An air cylinder bends the elbow of a worn arm. Design the bracket that holds its rear end on the upper-arm tube.

- Datum: the shoulder axis, x along the tube, y forward. The tube's outer face is flat, 35 mm wide, and starts at x = 24.
- Four M5 screws pass at x = 33 and 63, y = ±9, into solid metal.
- The cylinder's 5.95 mm pin sits at (78, -41). Its fork has a slot 5.4 mm wide, centred 2.5 mm above the tube's face.
- The barrel's rear face lies 12 mm beyond the pin toward the elbow, and the barrel tilts about 5 degrees in use.
- The cylinder pushes 458 N along x, many times an hour.
- Sweat; one piece a year.

Pin and screws lie in one plane, so a flat plate does the job: laser-cut 6061-T6 with the pin hole reamed to 6 mm. Its 5 mm thickness runs in the fork's 5.4 mm slot with 0.2 mm each side. The pin then bears with 458 / (6 × 5) = 15 MPa.

The push acts 41 mm off the screws' centre and turns the plate with 18.8 N m. Four screws at a radius of 17.5 mm each take 269 N from that, plus 115 N of direct push: under 390 N, easy for M5.

The outline covers the tube's width at the screws and tapers to a 9 mm radius round the pin. That leaves 6 mm of metal beside the hole and 3 mm to the barrel's rear face, enough for its tilt. Hard anodising protects the faces that rub in the fork. Its layer is held to 25 microns, half of which grows outward: that closes the pin hole by 0.025 mm and leaves half of the pin's 0.05 mm play. A layer of 50 microns would take it all.

The model, in CadQuery:

```python
"""Cylinder plate."""

from math import acos, atan2, cos, degrees, dist, radians, sin
import cadquery as cq

PLATE = 5
LINK_W = 35
TUBE_START = 24
ROOT_BOLTS = [(x, y) for x in (33, 63) for y in (-9, 9)]
ELBOW_ANCHOR, CLEVIS_PIN_D = (78, -41), 6
CLEAR = {3: 3.4, 4: 4.5, 5: 5.5, 6: 6.6, 8: 9}


def polar(r, angle):
    return r * cos(radians(angle)), r * sin(radians(angle))


def wrap(circles):
    """The outline that runs anticlockwise round (x, y, radius) circles."""
    tangents = []
    for (x0, y0, r0), (x1, y1, r1) in zip(circles, circles[1:] + circles[:1]):
        normal = degrees(atan2(y1 - y0, x1 - x0) - acos((r0 - r1) / dist((x0, y0), (x1, y1))))
        (dx0, dy0), (dx1, dy1) = polar(r0, normal), polar(r1, normal)
        tangents.append(((x0 + dx0, y0 + dy0), (x1 + dx1, y1 + dy1)))
    outline = cq.Workplane("XY").moveTo(*tangents[0][0])
    for (_, b), (c, _) in zip(tangents, tangents[1:] + tangents[:1]):
        outline = outline.lineTo(*b).tangentArcPoint(c, relative=False)
    return outline.close()


edge = LINK_W / 2 - 4
result = (
    wrap([(ELBOW_ANCHOR[0] - 2, edge, 4), (TUBE_START + 2, edge, 4), (TUBE_START + 2, -edge - 2, 4), (*ELBOW_ANCHOR, 9)])
    .extrude(PLATE)
    .faces(">Z")
    .workplane(origin=(0, 0, 0))
    .pushPoints(ROOT_BOLTS)
    .hole(CLEAR[5])
    .faces(">Z")
    .workplane(origin=(0, 0, 0))
    .pushPoints([ELBOW_ANCHOR])
    .hole(CLEVIS_PIN_D)
)
```
